Hair and dust must stay out of the gear train beside a robot vacuum's left wheel. This part closes the gear case and steadies the outer ends of its shafts.

- Datum: wheel axis at the motor's face; x rearward, y up, z outboard (mm).
- The case's rim lies at z 8. Its wall, 1.6 thick, wraps circles of radius 13.5 at (-46, 13), 15 at (-36, 1.9), 18.5 at (0, 0) and 17.5 at (-18.5, 6.4).
- The case has pilots for 2.2 mm screws at (-61.8, 11.6), (9.8, 18.5) and (-22.6, -18.2).
- Gears reach z 11.5. The one on the pin at (-18.54, 6.37) has its gate mark on the side toward the cover, 6 mm from the pin's axis.
- Steel pins of 2 mm at (-35.96, 1.85) and (-18.54, 6.37), and the 4.96 mm axle at (0, 0), all end at z 13.5.
- Side load: about 20 N at a pin's outer end at peak torque.
- Nothing may pass z 14.1, where a fixed wall stands.
- Yearly need: 100,000.

The gears stand 3.5 mm above the case's rim, so the cover is a shallow dome and not a flat plate. Its inner face at z 11.7 leaves 0.2 mm over the gears, and its outer face at 13.5 stays 0.6 mm inside the limit.

It is injection moulded in PC-ABS. The dome's top is 1.8 mm thick and its side wall 1.5 mm. A ring groove inside the top, 2.6 mm wide and 0.4 mm deep, keeps the gear's gate mark from rubbing, and leaves 1.4 mm there. Holes of 2.1 mm take the free ends of the pins, so that these are held at both ends and don't lean under tooth load. At 20 N the pressure in such a hole is 20 / (2 × 1.8) = 5.6 MPa. The axle passes a 5.05 mm hole, close enough to steady it and to keep hair out.

Three lugs, 1.8 mm thick, reach out to the case's pilots, with 2.5 mm clearance holes. All openings lie along the draw, so the mould needs no slide.

The part in build123d (millimetres):

```python
"""Left gear cover. Here y is measured from the floor, so the wheel's axis lies at y 34."""

import math
from functools import cache
from build123d import *

THIN = 1.8
DRAFT = 0.6
SMALL_CLEAR = 2.5
CASE_JOINT = 8
CASE_IN = 11.7
CASE_OUT = 13.5
CASE_WALL = 1.6
PINION = 12
R_GATE = 6
GATE_TRACK = (2.6, 0.4)
STAGES = ((0.5, 48), (0.6, 48), (0.7, 44))  # module and teeth of each wheel: 58.7 to 1
GEAR_PIN = 2
R_WHEEL = 34
AXLE = (0, R_WHEEL)
WHEEL_MOTOR = (-46, 47)
FIRST_GEAR_ANGLE = -48


def polar(r, angle, about=(0, 0)):
    return about[0] + r * math.cos(math.radians(angle)), about[1] + r * math.sin(math.radians(angle))


def bearing_to(a, b):
    return math.degrees(math.atan2(b[1] - a[1], b[0] - a[0]))


def between(a, to_a, b, to_b):
    """The point at these distances from a and b, to the left of the line from a to b."""
    d = math.dist(a, b)
    return polar(to_a, bearing_to(a, b) + math.degrees(math.acos((to_a**2 + d**2 - to_b**2) / (2 * to_a * d))), a)


CENTRES = [m * (PINION + teeth) / 2 for m, teeth in STAGES]
FIRST_GEAR = polar(CENTRES[0], FIRST_GEAR_ANGLE, WHEEL_MOTOR)
SECOND_GEAR = between(FIRST_GEAR, CENTRES[1], AXLE, CENTRES[2])
WHEEL_CASE = [(WHEEL_MOTOR, 13.5), (FIRST_GEAR, 15), (AXLE, 18.5), (SECOND_GEAR, 17.5)]
WHEEL_EARS = [(WHEEL_MOTOR, 13.5, 185), (AXLE, 18.5, 62), ((-20, 34), 16, -98)]


def disc(d, at=(0, 0), bore=0):
    with BuildSketch() as s:
        with Locations(at):
            Circle(d / 2)
            if bore:
                Circle(bore / 2, mode=Mode.SUBTRACT)
    return s.sketch


def hull(circles, inset=0):
    """The outline of a band round these (centre, radius), listed anticlockwise."""
    turns = [bearing_to(a, b) - math.degrees(math.acos((r - q) / math.dist(a, b))) for (a, r), (b, q) in zip(circles, circles[1:] + circles[:1])]
    with BuildSketch() as s:
        with BuildLine():
            for k, (centre, r) in enumerate(circles):
                start, sweep, (after, q) = turns[k - 1], (turns[k] - turns[k - 1]) % 360, circles[(k + 1) % len(circles)]
                ThreePointArc(*(polar(r - inset, start + sweep * t, centre) for t in (0, 0.5, 1)))
                Line(polar(r - inset, turns[k], centre), polar(q - inset, turns[k], after))
        make_face()
    return s.sketch


def link(a, b, d, d_b=None):
    return hull([(a, d / 2), (b, (d_b or d) / 2)])


def prism(sketch, z0, z1, draft=DRAFT, on=Plane.XY):
    """The sketch, true to size at z0, drawn to z1 and narrowing by the draft on its way."""
    solids = []
    for face in sketch.faces():
        solid = Solid.extrude(face.moved(Location((0, 0, z0))), (0, 0, z1 - z0))
        if draft:
            walls = [f for f in solid.faces() if abs(f.normal_at().Z) < 0.5]
            solid = solid.draft(walls, Plane((0, 0, z0), z_dir=(0, 0, z1 - z0)), draft)
        solids.append(solid.moved(Location(on)))
    return solids[0] if len(solids) == 1 else Compound(solids)


def rod(at, d, z0, z1, draft=0, on=Plane.XY):
    """A round post, d across at z1 and thicker toward z0 by the draft."""
    high, plane = abs(z1 - z0), Plane((*at, z0), z_dir=(0, 0, z1 - z0))
    solid = Solid.make_cone(d / 2 + high * math.tan(math.radians(draft)), d / 2, high, plane) if draft else Solid.make_cylinder(d / 2, high, plane)
    return solid.moved(Location(on))


def rounded(solid, z, r):
    """The solid with its edges at this height rounded."""
    return solid.fillet(r, solid.edges().filter_by_position(Axis.Z, z - 0.01, z + 0.01)) if r else solid


def cut(*solids):
    add([s for solid in solids for s in solid.solids()], mode=Mode.SUBTRACT)


def join(*solids):
    add([s for solid in solids for s in solid.solids()])


def pad(sketch, z0, z1, draft=DRAFT, on=Plane.XY):
    join(prism(sketch, z0, z1, draft, on))


def pocket(sketch, z0, z1, draft=DRAFT, on=Plane.XY):
    cut(prism(sketch, z0, z1, draft, on))


def hollow(sketch, z0, z1, r, draft=DRAFT):
    """A pocket whose floor, at z1, meets its walls in this radius."""
    cut(*(rounded(solid, z1, r) for solid in prism(sketch, z0, z1, draft).solids()))


def holes(points, d, z0, z1, draft=0):
    cut(*(rod(at, d, z0, z1, draft) for at in points))


def case_screws(ears):
    return [polar(r + 2.4, angle, centre) for centre, r, angle in ears]


def case_outline(case, ears):
    return hull(case).fuse(*(link(centre, at, 5.8) for (centre, _, _), at in zip(ears, case_screws(ears))))


def gate_track(at, r, z, way):
    wide, deep = GATE_TRACK
    pocket(disc(2 * r + wide, at, 2 * r - wide), z, z + way * deep, 10)


def gear_cover(case, ears, pins, stub_at, stub):
    with BuildPart() as p:
        pad(case_outline(case, ears), CASE_JOINT, CASE_JOINT + THIN, 1.5)
        pad(hull(case, 0.1), CASE_JOINT + 1, CASE_OUT, 1.5)
        hollow(hull(case, CASE_WALL), CASE_JOINT, CASE_IN, CASE_WALL / 2, 1.5)
        gate_track(pins[1], R_GATE, CASE_IN, 1)
        holes(case_screws(ears), SMALL_CLEAR, CASE_JOINT - 1, CASE_OUT)
        holes(pins, GEAR_PIN + 0.1, CASE_JOINT, CASE_OUT + 1)
        holes([stub_at], stub, CASE_JOINT, CASE_OUT + 1)
    return p.part


@cache
def make_left_gear_cover():
    return gear_cover(WHEEL_CASE, WHEEL_EARS, [FIRST_GEAR, SECOND_GEAR], AXLE, 5.05)


result = make_left_gear_cover()
```
